This part is one long side of a toy truck's load tray, used on both left and right. Measure x rearward from the front face of the tray's floor piece, y from the centreline and z from the floor's top.

The floor is flat card, 75 mm wide and 125 mm long. At the front it turns up to z 25.5; the upturn's inner face is at x 0.5, with a 0.5 mm inside bend radius. The side's outer face must stand at y 38, flush with the chassis below. A corner brace fits inside, with a hole at x 12.5, z 13. A taller panel attaches to the inner face near the top, which should match the front upturn. The construction series has holes for 5 mm rods at 25 mm pitch.

The load is 50 g of loose material, plus children's hands. Pupils fit the part without tools. We use 20,000 a year.

A side that stands on a flat floor needs a broad foot, so I make it an angle: one strip of 0.5 mm card, die-cut and creased lengthwise. Both legs are 25.5 mm. The foot gives a wide glue area on the floor, and the upright ends level with the front upturn.

The part is 124 mm long. It starts at x 1, just behind the upturn's inside bend, and runs to the tail at x 125. Without that setback its square end would ride on the bend.

Five 5.4 mm holes in each leg follow the 25 mm pitch, starting at x 12.5 to meet the brace. The row lies 13 mm from the outer face of the fold and 12.5 mm from the free edge. The shape is symmetrical about its crease, so one die serves both sides.

CAD program (OpenSCAD, mm):

```openscad
/* Side angle, as it stands on the truck's right. +x is forward, with 0 at the first holes (the brief's x 12.5);
   y runs inward from the outer face, and z up from the floor's top. */

$fn = 96;

GRID = 25;
MARGIN = GRID / 2;  // hole to cut edge
HOLE_D = 5.4;  // runs free on the 5 mm dowel, with the die 0.2 under and the dowel 0.1 over
CARD = 0.5;
FOLD_R = CARD;  // inside a crease
FOLD_OUT = FOLD_R + CARD;
TO_FOLD = MARGIN + CARD;  // hole to the outer face beyond a crease
ALONG = 5;  // holes along the chassis, and along the body
FRONT_X = TO_FOLD;  // from the first holes to the front of the card wall that is glued before the floor's upturn
REAR_X = -(ALONG - 1) * GRID - MARGIN;

start = REAR_X;
end = FRONT_X - CARD - FOLD_OUT;
flat_rows = [TO_FOLD];
upright_rows = [TO_FOLD];
flat = flat_rows[len(flat_rows) - 1] + MARGIN;
upright = upright_rows[len(upright_rows) - 1] + MARGIN;
columns = [for (k = [0 : ALONG - 1]) -k * GRID];

eps = 0.01;

function arc(centre, r, from, to, steps = $fn / 4) =
    [for (i = [0 : steps])
        let (a = from + (to - from) * i / steps)
        centre + r * [cos(a), sin(a)]];

// A crease in section: the outer corner at the origin, one leg along x and the other along y.
module angle_section(flat, upright) {
    polygon(concat(
        arc([FOLD_OUT, FOLD_OUT], FOLD_OUT, 180, 270),
        [[flat, 0], [flat, CARD]],
        arc([CARD + FOLD_R, CARD + FOLD_R], FOLD_R, 270, 180),
        [[CARD, upright], [0, upright]]
    ));
}

module hole() {
    translate([0, 0, -eps])
        cylinder(d = HOLE_D, h = CARD + 2 * eps);
}

difference() {
    translate([start, 0, 0])
        rotate([90, 0, 90])
            linear_extrude(height = end - start)
                angle_section(flat, upright);

    for (x = columns) {
        for (y = flat_rows)
            translate([x, y, 0])
                hole();
        for (z = upright_rows)
            translate([x, 0, z])
                rotate([-90, 0, 0])
                    hole();
    }
}
```
